Thin lanyards from a tether swivel are made fast to small horns on the rear deck of an underwater vehicle. The same horn is used twice on deck and twice under the belly, 24 a year.

What it has to suit:
- The deck is a cast aluminium cone that falls outward at 20 degrees. The horn stands upright on it, in a plane through the hull's centre, with its inner foot 532 mm out.
- Two lanyards of 3 mm share one eye. Together they pull up to 200 N, 33 degrees out of the horn's plane.
- A rubber pad, 24 x 8 x 4 mm, is bonded to the outboard edge of those on deck.
- Hands and ropes pass over it, wet and in gloves.

A flat plate is enough here. It is laser cut from 8 mm 5052, as wide as the pad on its edge, and welded to the deck. The foot is cut at 20 degrees, so the horn stands upright on the cone without a wedge.

Across the plate the lanyards pull 200 x sin 33 = 109 N. The eye is 32 mm above the foot, which makes 3.5 N·m, and the 55 x 8 mm foot sees 6 MPa.

The eye is 16 mm, so two knotted lanyards pass easily, with over 6 mm of metal round it. The inner edge sweeps up in a 30 mm curve to a top 20 mm wide and 64 mm high, with 6 mm corners. Tumbling takes the sharpness off the cut edges before painting.

The model, in FreeCAD:

```python
"""Horn, drawn lying flat: x runs outboard from the inner foot, y stands up from the deck, z is the plate's thickness."""

import math
import FreeCAD as App
import Part
from FreeCAD import Vector


def tan(angle):
    return math.tan(math.radians(angle))


SLOPE = 20
HORN_T = 8
HORN_L = 52
HORN_H = 64
HORN_EYE = (34, 20)
HORN_EYE_R = 8
HORN = [(0, 0), (HORN_L, -HORN_L * tan(SLOPE)), (HORN_L - 4, HORN_H, 6), (28, HORN_H, 6), (20, 24, 30)]


def outline(corners):
    """A face through corners (x, y) or (x, y, corner radius)."""
    points = [Vector(c[0], c[1], 0) for c in corners]
    edges = []
    ends = []  # where each corner begins and ends along the outline
    for i, c in enumerate(corners):
        p = points[i]
        if c[2:] and c[2]:
            r = c[2]
            back = (points[i - 1] - p).normalize()
            ahead = (points[(i + 1) % len(points)] - p).normalize()
            half = back.getAngle(ahead) / 2
            length = r / math.tan(half)
            start = p + back * length
            end = p + ahead * length
            middle = p + (back + ahead).normalize() * (r / math.sin(half) - r)
            edges.append([Part.Arc(start, middle, end).toShape()])
            ends.append((start, end))
        else:
            edges.append([])
            ends.append((p, p))
    for i in range(len(corners)):
        edges[i].append(Part.makeLine(ends[i][1], ends[(i + 1) % len(ends)][0]))
    return Part.Face(Part.Wire([e for corner in edges for e in corner]))


horn = outline(HORN).extrude(Vector(0, 0, HORN_T))
eye = Part.makeCylinder(HORN_EYE_R, HORN_T + 2, Vector(*HORN_EYE, -1))
horn = horn.cut(eye)

result = horn
Part.show(result)
```
